- Retains the shaft of a drone's lift motor by clamping the inner rings of its two bearings.
- Datum: the outer face of the end bearing, which is 15 mm in the bore and 28 mm outside. Its inner ring is 19.2 mm across at the face.
- The shaft ends 0.2 mm inside that face and has a central M4 thread.
- The part turns with the shaft at up to 5,600 rpm. It must not touch the bearing's seal or outer ring.
- The motor's mounting face lies 6 mm beyond the datum. An M4 button head, 2.2 mm high, must fit in that space too.
- Load: screw tension, and the rotor's weight when it hangs at rest.
- Four per drone, 240 a year.

The cap must press on the inner ring and on nothing else. A diameter of 19 mm would cover the ring out to its edge, but stay inside the 19.2 mm limit only while the cap sat dead centre. Nothing holds it there: the 4.5 mm hole lets it shift 0.25 mm on the M4 screw, so the rim could stand 0.15 mm past the ring's edge, over the seal. The diameter is therefore 18 mm, which at worst stays 0.35 mm inside the edge and still bears on the ring all round. Because the shaft ends 0.2 mm short, the flat face bears on the ring and the screw's tension really clamps the bearings.

The thickness is a matter of room. Of the 6 mm to the mounting face, the screw's head takes 2.2 mm. At 2.5 mm the cap leaves 1.3 mm of running clearance, and it stays stiff across the 15 mm bore that it bridges.

It is a plain disc with a 4.5 mm hole, turned from 6061 bar, drilled and parted off in one chucking, so hole and rim run true to each other. That matters at 5,600 rpm. There is no step or key; friction under the screw turns it with the shaft.

CAD program (build123d, mm):

```python
"""Lift shaft cap."""

import math
from collections import namedtuple
from functools import cache
from build123d import *

Motor = namedtuple("Motor", "stator stack slots poles outside yoke neck flange feet screw bearing hub circle pilot vents wave")
LIFT = Motor(94, 26, 24, 28, 105, 2.5, 65, 72, (20, 48), 5, (15, 28, 7, 19.2), 42, 30, 10, (31, 19), (27.6, 23, 1.4))
DOWN = (Align.CENTER, Align.CENTER, Align.MAX)


@cache
def make_shaft_cap(motor):
    with BuildPart() as cap:
        Cylinder(math.floor(motor.bearing[3] - 0.5) / 2, 2.5, align=DOWN)  # 0.5 for the hole's play on the screw
        Hole(2.25)
    return cap.part


result = make_shaft_cap(LIFT)
```
